A leg brace's knee is kept from folding by this piece; 100 are needed a year. Positions are from the knee axle, x forward and y up. It swings on a 5.96 mm pin at (21, -16) and catches a ring with teeth 12 degrees apart, 5.9 mm thick and 16.4 in tip radius. The ring's lowest teeth push it forward with 5.2 kN. A 0.8 mm wire at x = -1.2, centred 2 mm from the piece's inner face, lifts it 1.9 mm; it falls by its own weight. A lever shaft at (-6, -26.5) carries a cam and a claw. The cam, 3.4 to 4.6 mm from that face, holds the piece up and rises 0.4 mm past its home position, yet the ring must still ratchet past, which takes about 2.4 mm of give. The claw, just outside the cam, pulls the piece down and keeps it there.

The load line settles the shape. The pin lies as far below the axle as the teeth do, so 5.2 kN runs along the body into the bore: 5,200 / (6 x 5.3) = 164 MPa. The bore would bear that unhardened; the teeth would not. They overlap the ring's by 0.9 mm, so all five together see 5,200 / (5 x 0.9 x 5.9) = 196 MPa, but one that bears alone sees 980. That calls for hardened 420. The slits are milled in an oversize blank. Once it is hardened, the outline is wire-cut, with R0.5 roots between the five teeth, and the bore is ground. A laser's edge is too rough for the thin leaf described below, and a broach does not pay for 100 a year.

Cam and wire need opposite things, one springy and one solid. So the rear is split across its thickness. On the inner side a 3 mm web takes the wire directly. On the outer side a tongue 21 mm long and 2.6 wide tapers from 0.45 mm at its root to 0.3 at the tip. The cam bends only this leaf, which presses the teeth home and yields as they ratchet past. If the leaf breaks, the wire still works. A small hook at the rear gives the claw its hold.

The part in FreeCAD (millimetres):

```python
"""Pawl."""

import math
import FreeCAD as App
import Part
from FreeCAD import Vector

LEAD_IN = 0.3
PIVOT = (21, -16)
PIVOT_D = 6
PAWL_BASE, PAWL_HUB, PAWL_THICK, PAWL_LIFT = -26.4, 5.8, 5.9, 5.3
TOOTH_TIP = 16.4
TOOTH_PITCH = 12
FIRST_TOOTH = 294
PAWL_TIP = 15.5
PAWL_TEETH = 5
TOOTH_ROOT = 14.1
PAWL_GULLET = 17.35
GULLET_R = 0.5
TOOTH_LEAN = 0.45
PAWL_LAND = 0.9
BACKLASH = 3
TONGUE = 0.45
TONGUE_END = 0.3
TONGUE_LONG = 21
TONGUE_TIP = (-5.5, -23.2)
TONGUE_SLOPE = 8
WEB, WEB_ABOVE, TONGUE_FROM = 3, 0.7, 3.3  # the web's thickness, how far its edge lies above the tongue's underside, and the level at which the tongue begins
SLIT, SLIT_OPEN, BELLY_SLOPE = 1.6, 3.2, 50
PAWL_BACK = [(-5.7, -19.2, 1.5), (-7.4, -21.4, 2), (-9.4, -22.5, 0.4), (-9.4, -23.4, 0.4), (-6.9, -23.4)]  # its rear face and the hook
PAWL_TOP = [(PIVOT[0] + PAWL_HUB, PIVOT[1] + PAWL_HUB, PAWL_HUB), (18.5, PIVOT[1] + PAWL_HUB, 6)]


def polar(r, degrees, about=(0, 0)):
    return about[0] + r * math.cos(math.radians(degrees)), about[1] + r * math.sin(math.radians(degrees))


def turned(points, degrees, about=(0, 0)):
    return [(*polar(math.dist(p[:2], about), math.degrees(math.atan2(p[1] - about[1], p[0] - about[0])) + degrees, about), *p[2:]) for p in points]


def rounded(corners):
    """A face through corners (x, y) or (x, y, radius)."""
    spots, bends = [Vector(c[0], c[1], 0) for c in corners], []
    for k, (p, c) in enumerate(zip(spots, corners)):
        a, b = (spots[k - 1] - p).normalize(), (spots[(k + 1) % len(spots)] - p).normalize()
        r, half = (c[2] if len(c) > 2 else 0), a.getAngle(b) / 2
        if r:
            reach = r / math.tan(half)
            bends.append((p + a * reach, p + (a + b).normalize() * (r * (1 / math.sin(half) - 1)), p + b * reach))
        else:
            bends.append((p,))
    edges = []
    for bend, onward in zip(bends, bends[1:] + bends[:1]):
        if len(bend) > 1:
            edges.append(Part.Arc(*bend).toShape())
        if (bend[-1] - onward[0]).Length > 1e-6:
            edges.append(Part.LineSegment(bend[-1], onward[0]).toShape())
    return Part.Face(Part.Wire(edges))


def layer(face, low, high):
    """The face as a slab between two levels."""
    return face.translated(Vector(0, 0, low)).extrude(Vector(0, 0, high - low))


def bore(d, low, high, at, lead):
    """What a hole takes away, with a lead-in at its low and its high end."""
    r, (x, y) = d / 2, at
    bottom = Part.makeCone(r + lead, r, lead, Vector(x, y, low))
    middle = Part.makeCylinder(r, high - low - 2 * lead, Vector(x, y, low + lead))
    top = Part.makeCone(r, r + lead, lead, Vector(x, y, high - lead))
    return bottom.multiFuse([middle, top])


def flank(r, k, on=0):
    """A place on the locking face of the ring's tooth k, or so many degrees on from it."""
    return polar(r, FIRST_TOOTH - k * TOOTH_PITCH + TOOTH_LEAN * (TOOTH_TIP - r) / (TOOTH_TIP - TOOTH_ROOT) + on)


def pawl_outline():
    """Dropped, before the slit is cut."""
    teeth = [(*flank(TOOTH_TIP + 0.6, -1, BACKLASH - 2), 2)]
    for k in range(PAWL_TEETH):
        root = (*flank(PAWL_GULLET, k, BACKLASH), GULLET_R) if k < PAWL_TEETH - 1 else flank(TOOTH_TIP + 0.1, k, BACKLASH)
        teeth += [flank(PAWL_TIP, k, BACKLASH + PAWL_LAND), flank(PAWL_TIP, k, BACKLASH), root]
    x, y = PIVOT[0] + PAWL_HUB, PIVOT[1] - PAWL_HUB * math.tan(math.radians(45 - BELLY_SLOPE / 2))
    belly = [(TONGUE_TIP[0] + (TONGUE_TIP[1] - PAWL_BASE) / math.tan(math.radians(TONGUE_SLOPE)), PAWL_BASE),
             (x - (y - PAWL_BASE) / math.tan(math.radians(BELLY_SLOPE)), PAWL_BASE, 2), (x, y, PAWL_HUB)]
    return rounded([*PAWL_TOP, *turned(teeth, PAWL_LIFT, PIVOT), *PAWL_BACK, TONGUE_TIP, *belly])


PAWL_LAID = App.Placement(Vector(0, 0, 0), App.Rotation(Vector(0, 0, 1), TONGUE_SLOPE))  # the pawl is made with its tongue along x
TONGUE_LAID = Vector(*turned([TONGUE_TIP], TONGUE_SLOPE)[0], 0)


def slit_outline():
    """Over the tongue and round its tip, cut from the outer face. It opens toward the tip, as the tongue bends."""
    r, end = SLIT / 2 - 0.02, TONGUE_LONG + SLIT / 2
    return rounded([(0, -2), (0, TONGUE_END), (end, TONGUE, r), (end, TONGUE + SLIT, r), (TONGUE_LONG / 2.5, TONGUE + SLIT),
                    (-SLIT, SLIT_OPEN + 0.2, r), (-SLIT, -2)]).translated(TONGUE_LAID)


def relief_outline():
    """Beside the tongue, cut from the inner face: it frees the tongue from the web, and lets the wire pass."""
    r, end = SLIT / 2, TONGUE_LONG + SLIT + 1
    return rounded([(-SLIT, -2), (end, -2), (end, WEB_ABOVE, r), (-SLIT, WEB_ABOVE, r)]).translated(TONGUE_LAID)


pawl = layer(pawl_outline().transformed(PAWL_LAID.toMatrix()), 0, PAWL_THICK).removeSplitter()
pawl = pawl.cut(layer(slit_outline(), WEB, PAWL_THICK))
pawl = pawl.cut(layer(relief_outline(), 0, TONGUE_FROM))
pawl = pawl.cut(bore(PIVOT_D, 0, PAWL_THICK, PIVOT, LEAD_IN).transformed(PAWL_LAID.toMatrix()))

result = pawl.removeSplitter()
Part.show(result)
```
